Behind each bumper of a 300 kg driverless carrier, a cross member closes the frame and takes the push. Datum: midline and floor.

- Above it lies the frame's base plate, underside at z 100.
- Two lengthwise tubes, 40 × 40 mm, butt against its inner side at x ±35, tops also at z 100. Their ends lie 40 mm behind the member's bumper side.
- The bumper is held by four M6 screws from outside, at x ±90 and ±200, z 50. Nobody can reach inside to hold a nut.
- A 10 mm cable sleeve passes right through at x 0, z 53.
- Room: 517 mm between side panels; nothing lower than z 30.
- Load: 920 N on the bumper, the drive's peak push against an obstacle, possibly all at one outer screw.
- 120 a year.

The screws sit at z 50, well below the plate at z 100. A 40 mm high tube would end at z 60 and miss them. A 60 mm tube reaches z 40, but its 6 mm corner radius begins at z 46: the 13 mm head of an M6 rivet nut at z 50 reaches down to z 43.5, 2.5 mm past it, and even the nut's hole, down to z 45.45, runs into the bend. I therefore take 40 × 70 × 3 mm tube in S235, upright, which reaches down to z 30, the lowest allowed. It welds directly to plate and rails and needs only a saw and a drill.

It is 510 mm long, so 3.5 mm stays free at each side panel.

With the whole push at x 200, the free lever to the rail's outer side at x 55 is 145 mm: 920 × 0.145 = 133 N·m. The tube alone sees about 17 MPa, without counting the plate welded along its top.

A 3 mm wall is thin for M6 and closed from behind, so the four holes are 9.1 mm, for rivet nuts set from outside. The nuts sit on flat wall, which begins at z 36, 7.5 mm below their heads. A 10.5 mm hole through both walls passes the cable sleeve.

The part in CadQuery (millimetres):

```python
"""End tube. The origin is at its middle, 65 mm above the floor; the bumper side faces -y."""

import cadquery as cq

RIVET_HOLE = {4: 6.1, 5: 7.1, 6: 9.1}
CARRIER_Z = 50
CARRIER_SCREWS = (-200, -90, 90, 200)
EDGE_CABLE_UP, EDGE_SLEEVE = 3, (10, 88)
PLATE_Z = 100
END_TUBE, END_TUBE_LENGTH = (40, 70, 3), 510  # high enough to keep the rivet nuts off its lower corner


def box_section(size, length):
    w, h, wall = size
    outer = cq.Workplane("XY").box(length, w, h).edges("|X").fillet(2 * wall)
    inner = cq.Workplane("XY").box(length, w - 2 * wall, h - 2 * wall).edges("|X").fillet(wall)
    return outer.cut(inner)


d, h, wall = END_TUBE
level = CARRIER_Z - (PLATE_Z - h / 2)
bumper_side = cq.Workplane("XZ", origin=(0, -d / 2, 0))

tube = (
    box_section(END_TUBE, END_TUBE_LENGTH)
    .copyWorkplane(bumper_side)
    .pushPoints([(x, level) for x in CARRIER_SCREWS])
    .circle(RIVET_HOLE[6] / 2)
    .cutBlind(-wall)
    .copyWorkplane(bumper_side)
    .pushPoints([(0, level + EDGE_CABLE_UP)])
    .circle((EDGE_SLEEVE[0] + 0.5) / 2)
    .cutBlind(-d)
)

result = tube
```
